- Keeps a ball bearing from creeping out of its seat in an aluminium motor plate.
- Bearing: 15 x 32 x 9 mm, flush with the plate's face, its outer ring pressed in. A 20 mm spacer turns with the inner ring and stands out of it.
- A gear of 68 mm outside diameter turns on the same axis, starting 5 mm from the face.
- A 62 mm motor hole lies below; its edge comes within 25 mm of the axis.
- Axial push: the shaft's spline slides as the arm warms, with about 230 N at rated torque and twice that for moments.
- Runs in grease.
- Yearly need: 300.

Only 5 mm separate the bearing from the gear, so the keeper is a flat plate, 3 mm thick, with 2 mm left to the gear. It is laser-cut from S700MC and blackened.

The hole is 28 mm. It overlaps the 32 mm outer ring by 2 mm and clears the turning spacer by 4.

Screw heads won't fit under the gear, so the two M4 screws sit 42 mm from the axis. Their 7 mm heads stay 4.5 mm outside the gear's tips. The plate is 98 mm long for them, and 40 mm wide so that it ends 5 mm short of the motor hole.

That long span is its weakness. Beside the hole only 12 mm of width remain, and 230 N would bend it to about 210 MPa, just under the 235 at which S235 yields. Peaks of 460 N would bend it to about 420 MPa, far over that. The ring's press fit can't be relied on for them: when the arm warms by 40 degrees, the aluminium seat outgrows the steel ring by about 0.014 mm, nearly all of the fit's 0.015. So the steel is S700MC, which yields at 700 MPa, 1.7 times the peaks' stress.

CAD program (build123d, mm):

```python
"""Bearing plate."""

import functools
import math
from typing import NamedTuple
from build123d import *

TAP_DRILL = {3: 2.5, 4: 3.3, 5: 4.2, 6: 5, 8: 6.8, 10: 8.5, 12: 10.2, 16: 14, 20: 17.5}
CLEAR = {3: 3.4, 4: 4.5, 5: 5.5, 6: 6.6, 8: 9, 10: 11, 12: 13.5, 16: 17.5, 20: 22}


def pair(*points):
    """The points and their mirror images across the second coordinate's axis."""
    return [(side * a, b) for a, b in points for side in (1, -1)]


class Plate(NamedTuple):
    """A flat piece: thickness, corners (x, y, radius) anticlockwise, holes (diameter, points), windows."""
    t: float
    corners: tuple
    holes: tuple = ()
    windows: tuple = ()


def box_corners(x0, x1, y0, y1, r=0):
    return ((x0, y0, r), (x1, y0, r), (x1, y1, r), (x0, y1, r))


BEARING_PLATE_SCREWS = pair((42, 0))
BEARING_PLATE = Plate(3, box_corners(-49, 49, -20, 20, 8), ((CLEAR[4], BEARING_PLATE_SCREWS), (28, [(0, 0)])))  # shuts the J6 shaft's bearing in the motor plate; of S700MC, as S235 would yield
WAYS = {sign + name: Vector(*(value * (name == other) for other in "XYZ")) for name in "XYZ" for sign, value in (("+", 1), ("-", -1))}
SKETCH = {"X": (Plane.YZ, 1), "Y": (Plane.XZ, -1), "Z": (Plane.XY, 1)}


def seat(way, level, point=(0, 0)):
    """A place whose Z points that way, at that level of the axis; point gives the other two coordinates."""
    origin = list(point)
    origin.insert("XYZ".index(way[1]), level)
    return Plane(origin, x_dir=WAYS["+Y" if way[1] == "X" else "+X"], z_dir=WAYS[way]).location


def across(axis, level):
    """The sketch plane square to an axis, in the other two coordinates."""
    plane, sign = SKETCH[axis]
    return plane.offset(sign * level)


def circles_of(corners):
    """The circles that round the corners (x, y, radius) of an anticlockwise polygon; hollow corners get a negative radius."""
    circles = []
    for before, (x, y, r), after in zip(corners[-1:] + corners[:-1], corners, corners[1:] + corners[:1]):
        a, b = (Vector(p[0] - x, p[1] - y).normalized() for p in (before, after))
        centre = Vector(x, y) + (a + b).normalized() * (abs(r) / math.sin(math.radians(a.get_angle(b)) / 2))
        circles.append((centre.X, centre.Y, math.copysign(r, b.cross(a).Z)))
    return tuple(circles)


def belt(circles, inset=0.0):
    """The face inside a belt that runs anticlockwise round the circles (x, y, radius)."""
    circles = [(Vector(x, y), r - inset) for x, y, r in circles]
    spans = []
    for (a, ra), (b, rb) in zip(circles, circles[1:] + circles[:1]):
        out = (b - a).normalized().rotate(Axis.Z, -math.degrees(math.acos((ra - rb) / (b - a).length)))
        spans.append((a + out * ra, b + out * rb))
    edges = []
    for (_, r), (p, q), (s, t) in zip(circles, spans[-1:] + spans[:-1], spans):
        edges += [Edge.make_tangent_arc(q, q - p, s)] * bool(r) if (s - q).length > 1e-6 else []
        edges.append(Edge.make_line(s, t))
    return Face(Wire(edges))


def outline(corners):
    return belt(circles_of(tuple(corners)))


def prism(circles, axis, start, end, draft=0.0, edge=0.0, foot=0.0):
    """A belt outline carried along an axis, leaning in by the draft toward its end, with rounded edges at the end and the foot."""
    with BuildPart() as part:
        sections = [across(axis, level) * belt(circles, inset) for level, inset in ((start, 0), (end, abs(end - start) * math.tan(math.radians(draft))))]
        if draft:
            loft(sections, ruled=True)
        else:
            extrude(sections[0], amount=abs(end - start), dir=WAYS["+" + axis] * (end - start))
        for level, radius in ((end, edge), (start, foot)):
            if radius:
                fillet(part.edges().filter_by(lambda e: all(abs((e @ t).dot(WAYS["+" + axis]) - level) < 1e-4 for t in (0, 0.5, 1))), radius)
    return part.part


def block(corners, *where, **how):
    return prism(circles_of(tuple(corners)), *where, **how)


@functools.cache
def revolved(section):
    """A solid about Z from its half section: corners (r, z) or (r, z, radius), anticlockwise."""
    with BuildPart() as part:
        with BuildSketch(Plane.XZ):
            add(outline([(*p, 0)[:3] for p in section]))
        revolve(axis=Axis.Z)
    return part.part


def cutter(cut):
    """The room that a machined feature leaves: above its level for a face or plane, otherwise from its mouth down along -Z."""
    r, depth = cut.d / 2, cut.depth
    if cut.kind == "face":
        return revolved(((0, 0), (r, 0), (r, depth + 1), (0, depth + 1)))
    if cut.kind == "plane":
        return block(box_corners(-r, r, -r, r), "Z", 0, depth + 1)
    if cut.kind == "bore" and cut.lead:
        return revolved(((0, -depth), (r, -depth), (r, -cut.lead[1]), (r + cut.lead[0], 0), (0, 0)))
    if cut.kind in ("tap", "ream"):
        core, floor = (TAP_DRILL[cut.d] / 2, -depth - cut.past) if cut.kind == "tap" else (r - 0.1, -depth - 1)
        return revolved(((0, floor), (core, floor), (core, -depth), (r, -depth), (r, 0), (0, 0)))
    return revolved(((0, -depth), (r, -depth), (r, 0), (0, 0)))


def machine(cuts):
    """Takes the features off the piece that is being built."""
    for cut in cuts:
        add([seat(cut.way, cut.level, point) * cutter(cut) for point in cut.points], mode=Mode.SUBTRACT)


def flat_face(plate):
    with BuildSketch() as sketch:
        add(outline(plate.corners))
        for d, points in plate.holes:
            with Locations(*points):
                Circle(d / 2, mode=Mode.SUBTRACT)
        for window in plate.windows:
            add(outline(window), mode=Mode.SUBTRACT)
    return sketch.sketch


plate = BEARING_PLATE
cuts = ()

with BuildPart() as part:
    extrude(flat_face(plate), amount=plate.t)
    machine(cuts)

result = part.part
```
